Crates slide into a cabinet on angle runners, one at each side. The runners must stand off the posts, and I need the piece that goes between, one at each end of every runner.

The posts' faces are 460 mm apart and have an open slot 8 mm wide up the middle. The crates are 400 mm wide. A runner's upright leg is 3 mm thick and 30 mm high; its level leg reaches 50 mm inward, measured from the upright's outer face. An M6 screw passes through the upright, 19 mm above the runner's underside, into a nut in the slot. Its button head stands 3.3 mm high on the upright's inner face, and a crate passes the heads at the open end on its way in.

A crate should have 3 to 8 mm of play at each side, and must still bear on 35 mm when pushed right over. A full crate weighs 6.3 kg and rests on four of these pieces. Damp air. Yearly: 320.

The length decides whether crates run freely or fall through. From the middle, the post is at 230 mm and the crate's side at 200 mm. With 3 mm for the runner, a 22 mm spacer leaves 5 mm of play. The crate then bears on 42 mm a side, or 37 mm when pushed over.

Between button heads at the open end, though, the crate would have only 5 - 3.3 = 1.7 mm a side, which misses the 3 mm asked for. A shorter spacer doesn't mend it: 3 mm there means 6.3 mm at the runner, and a crate pushed over would bear on only 47 - 2 x 6.3 = 34.4 mm. So I ask whoever designs the runners' fastening for flat-headed M6 screws at that end, of the same length, with heads 18 mm wide and no more than 2 mm high. That leaves 5 - 2 = 3 mm, and the spacer stays at 22 mm.

The outside is 19 mm, or 18.4 mm across the chamfered ends. It bridges the 8 mm slot with 5.2 mm of contact at each side, and its upper edge stays 1.5 mm below the top of the runner's leg. A wide foot matters because the crate's weight hangs inward: about 16 N at 50 mm is 0.8 Nm, which the clamped faces take easily.

The bore is 6.6 mm, free for M6. It is turned from 6061 bar and parted off, so both ends come out square. The alloy stands the damp.

The part in CadQuery (millimetres):

```python
"""Runner spacer. Z is its axis, which lies level across the cabinet; the post's face is at z = 0."""

import cadquery as cq

CLEARANCE = {1.6: 1.8, 2.5: 2.9, 3: 3.4, 4: 4.5, 5: 5.5, 6: 6.6, 8: 9, 10: 11}
LEAD_IN = 0.3
RUNNER_SPACER = 22


def make_runner_spacer():
    return (
        cq.Workplane("XY")
        .circle(19 / 2)
        .circle(CLEARANCE[6] / 2)
        .extrude(RUNNER_SPACER)
        .edges("%CIRCLE")
        .chamfer(LEAD_IN)
    )


result = make_runner_spacer()
```
